This part backs the printed marker sheet of a router fixture. We need 3,000 a year, cheaply, and no heavier than 2.5 kg.

Take the bench top as datum. The plate lies on a flat milled deck at 24.5 mm. The sheet, 474 × 273 × 0.5 mm with 3 mm corners, is bonded over the plate's whole top and must finish at 43 mm. Allow 0.15 mm in that stack for adhesive and any coating. The plate's front edge stands against the body's front beam, which is 21 mm deep there and also 43 mm high; the other edges are free.

The deck is 3.5 mm thick. It has six 5.2 mm holes, at 0 and ±186 mm across and ±89.5 mm front to back from the plate's centre. Bought 4.2 × 16 tapping screws come up through them. Nothing may show through on top.

A user may lean on it with 200 N. The shop is dry but its humidity changes with the seasons.

The stack leaves 43 − 24.5 − 0.5 − 0.15 = 17.85 mm. At 474 × 273 mm that is 1.7 kg in MDF and 6.2 kg in solid aluminium, so MDF meets both the mass and the price. The deck carries it from below, so strength isn't a question.

The board is skimmed to 17.85 mm and routed with its underside up, so outline and pilot holes come from one side. The corners match the sheet's 3 mm. Paint all over slows moisture.

The screws reach 16 − 3.5 = 12.5 mm into the plate. The six pilot holes are 3 mm wide and 14 mm deep, which leaves 3.85 mm of board under the sheet. The 4.2 mm screws have 0.5 mm of room all round in the deck's holes, so the plate can grow sideways, and back from the beam, without bowing. The rear corner screws, 293 mm from the middle of the plate's front edge, move most: 0.3 mm for 0.1 % of growth.

Its thickness will still move: 1 % is 0.18 mm. That is the price of MDF here.

The model, in OpenSCAD:

```openscad
// Top plate. z = 0 is its underside, 24.5 mm above the bench top; x and y start at its centre.
//
// BODY_D, LIP, PLATE_Y and the depths in TOP_SCREWS count from the front of the fixture's body.

$fn = 96;
eps = 0.01;

SIDES = [-1, 1];
BODY_D = 294;
LIP = 21;
CELL_X = 93;
CELL_Y = 89.5;
PLATE_W = 474;
PLATE_T = 17.85;
PLATE_R = 3;
PLATE_D = BODY_D - LIP;
PLATE_Y = LIP + PLATE_D / 2;
TOP_SCREWS = [for (i = [-1, 0, 1]) for (s = SIDES) [i * 2 * CELL_X, PLATE_Y + s * CELL_Y]];
PILOT_D = 3;
PILOT_DEPTH = 14;

module pilots() {
    for (p = TOP_SCREWS)
        translate([p[0], p[1] - PLATE_Y, -eps])
            cylinder(d = PILOT_D, h = PILOT_DEPTH + eps);
}

difference() {
    linear_extrude(height = PLATE_T)
        offset(r = PLATE_R)
            offset(delta = -PLATE_R)
                square([PLATE_W, PLATE_D], center = true);
    pilots();
}
```
